A robot's forearm is a tube inside a loose outer sleeve. At its end this part carries the hand and keeps the sleeve from sliding off. Two per robot, 40 a year.

Distances run along the forearm from the tube's end, toward the hand.
- Tube: 25 mm outside, 19 mm bore. A 4.1 mm cross hole in its front wall lies 7 mm before its end; an 8 mm hole in the sleeve leads to it.
- Sleeve: 75 mm outside, 70 mm inside, ending at 2.8 mm.
- Hand shell: 99 mm bore, with three M3 threads on a 90 mm circle, one of them straight behind the axis, seated at 7 mm.
- Finger drive bracket: seated at 7 mm, two M3 screws, 8 mm behind and 16 mm in front of the axis, both 12 mm to one side.
- A 5 mm cable socket passes 20 mm behind the axis and 18 mm to the other side.
- Loads: 10 N along the arm; if the hand jams, 36 N sideways at 203 mm.
- The rim shows in the gap behind the hand and should look dark.

Every seat but the screw holes is round about one axis, so the part is turned from a sawn aluminium disc. Three steps do the work.

A solid spigot of 18.8 mm goes 19 mm into the tube, and an M4 cross screw locks it. A jammed hand bends it with 36 × 0.203 = 7.3 N m, about 11 MPa at the tube's end. Pressing loads go straight through the shoulder into the tube.

The second step, 69.6 mm across and 3 mm thick, centres the sleeve. The third, 98.4 mm and 4 mm thick, fits the hand shell with 0.3 mm all round and traps the sleeve with 0.2 mm of end play.

The three hand screws come from the forearm side, outside the sleeve. The bracket's two M3 threads run through both steps, 7 mm deep. The cable socket sits in a 5.1 mm hole. Black anodising makes the rim disappear in the gap.

The part in FreeCAD (millimetres):

```python
"""Wrist flange. z runs along the forearm toward the hand, and the tube ends at z = 329; x points to the front."""

import math
import FreeCAD as App
import Part
from FreeCAD import Vector

THIN = 2.5
SPINE = (25, 3)
SLEEVE_D = 75
COLLAR_D = 104
WRIST_Z, WRIST_T, WRIST_PCD, WRIST_PIN, WRIST_HOLES, WRIST_WAY = 332, 4, 90, 322, ((-12, 12), (12, 12)), (-20, -18)
GEAR_X = 4
FINGER_COUPLING = (5, 16)
UP = Vector(0, 0, 1)
BACK = Vector(1, 0, 0)
CLEAR = {2: 2.4, 3: 3.4, 4: 4.5, 5: 5.5, 6: 6.6, 8: 9}


def sin(angle):
    return math.sin(math.radians(angle))


def cos(angle):
    return math.cos(math.radians(angle))


def spots(points, z):
    return [Vector(x, y, z) for x, y in points]


def circle(d, count, start=0):
    return [(d / 2 * cos(start + k * 360 / count), d / 2 * sin(start + k * 360 / count)) for k in range(count)]


def drill(places, d, depth, out=UP):
    """Cylinders that go down from places on a face, against its outward direction."""
    return [Part.makeCylinder(d / 2, depth, place, out * -1) for place in places]


def turn(points):
    """Revolves corners (diameter, z) or (diameter, z, chamfer) about z."""
    plain, line = [Vector(p[0] / 2, 0, p[1]) for p in points], []
    for k, p in enumerate(points):
        sides = (plain[k - 1], plain[(k + 1) % len(plain)])
        line += [plain[k] + (q - plain[k]).normalize() * p[2] for q in sides] if len(p) > 2 else [plain[k]]
    face = Part.Face(Part.makePolygon(line + [line[0]]))
    return face.revolve(Vector(0, 0, 0), UP, 360)


def hand_foot_holes():
    return [(GEAR_X + x, y) for x, y in WRIST_HOLES]


bore, top = SPINE[0] - 2 * SPINE[1], WRIST_Z + WRIST_T
flange = turn([(0, WRIST_PIN - 12), (bore - 0.2, WRIST_PIN - 12, 1), (bore - 0.2, WRIST_Z - 3), (SLEEVE_D - 2 * THIN - 0.4, WRIST_Z - 3, 0.5), (SLEEVE_D - 2 * THIN - 0.4, WRIST_Z),
               (COLLAR_D - 2 * THIN - 0.6, WRIST_Z, 0.5), (COLLAR_D - 2 * THIN - 0.6, top, 0.5), (0, top)])
holes = drill(spots(circle(WRIST_PCD, 3, 60), top), CLEAR[3], WRIST_T)
holes += drill(spots(hand_foot_holes(), top), 3, WRIST_T + 3)
holes += drill(spots([WRIST_WAY], top), FINGER_COUPLING[0] + 0.1, WRIST_T + 3)  # the motor's socket
holes += drill([Vector(bore / 2, 0, WRIST_PIN)], 4, bore, BACK)

result = flange.cut(holes)
Part.show(result)
```
